This part closes the back of a rectangular steel vacuum chamber. It is the last piece to go in, after the inner frames.

- The chamber's body is 490.5 x 330.5 mm inside, with 5 mm corner radii, and ends 1,142 mm from its front edge.
- Two long weld seams, 440 mm apart, run along its floor to the rear end, with beads inside as well as outside.
- The wall's inner face lies 1,140.5 mm from that front edge. Two rollers of the load tray end their travel against it.
- Only the outside can be reached for welding, since the mouth is 420 x 270 mm and more than a metre away.
- Air presses on it at 0.1013 MPa, 16 kN in all, with full vacuum inside. Keep a factor of at least 1.5 on yield.
- The shut chamber may gain at most 10 mbar an hour.
- Make 100 a year, for air and resin vapour at 10 to 40 °C.

I count on no prop between this wall's edges, so it works as a flat plate over 490 x 330 mm. In 9.53 mm S235 the bending stress is about 0.49 x 0.1013 x 330² / 9.53² = 60 MPa, a factor of nearly 4, and the middle bows in about 0.6 mm. Plate of 4.76 mm would reach about 240 MPa, which is past yield.

A flat laser-cut blank is enough. It measures 487.5 x 329 mm, rests on the floor and leaves 1.5 mm at the sides and top, so it slides in without force. Before that, the inner beads of the floor's two seams are ground flush over their last 5 mm, or the plate would ride up on them.

The seam has to be airtight from one side. The body overlaps the plate's edge by only 1.5 mm, and the other 8 mm stands out behind. That leaves an open corner all round, which the welder can fuse right through from outside. The face stays plain, with no hole that could leak. Powder coat protects it from resin vapour.

The model, in CadQuery:

```python
"""Rear wall, lying on its outer face (z = 0); y points up, and the origin is at the middle of the body's section."""

import cadquery as cq

WALL = 4.76
PLATE = 9.53
WIDTH = 500
HEIGHT = 340
SHELL_BEND = 5  # inside radius of the body's corners, the tightest in its 4.76 mm plate
ROOT_GAP = 1.5  # beside and over this wall


def grown(outline, by):
    width, height, radius = outline
    return width + 2 * by, height + 2 * by, radius + by


SHELL_OUTLINE = (WIDTH, HEIGHT, SHELL_BEND + WALL)
SHELL_INSIDE = grown(SHELL_OUTLINE, -WALL)

width, height, radius = SHELL_INSIDE
wall = (
    cq.Workplane("XY")
    .center(0, -ROOT_GAP / 2)
    .rect(width - 2 * ROOT_GAP, height - ROOT_GAP)
    .extrude(PLATE)
    .edges("|Z")
    .fillet(radius - ROOT_GAP)
)

result = wall
```
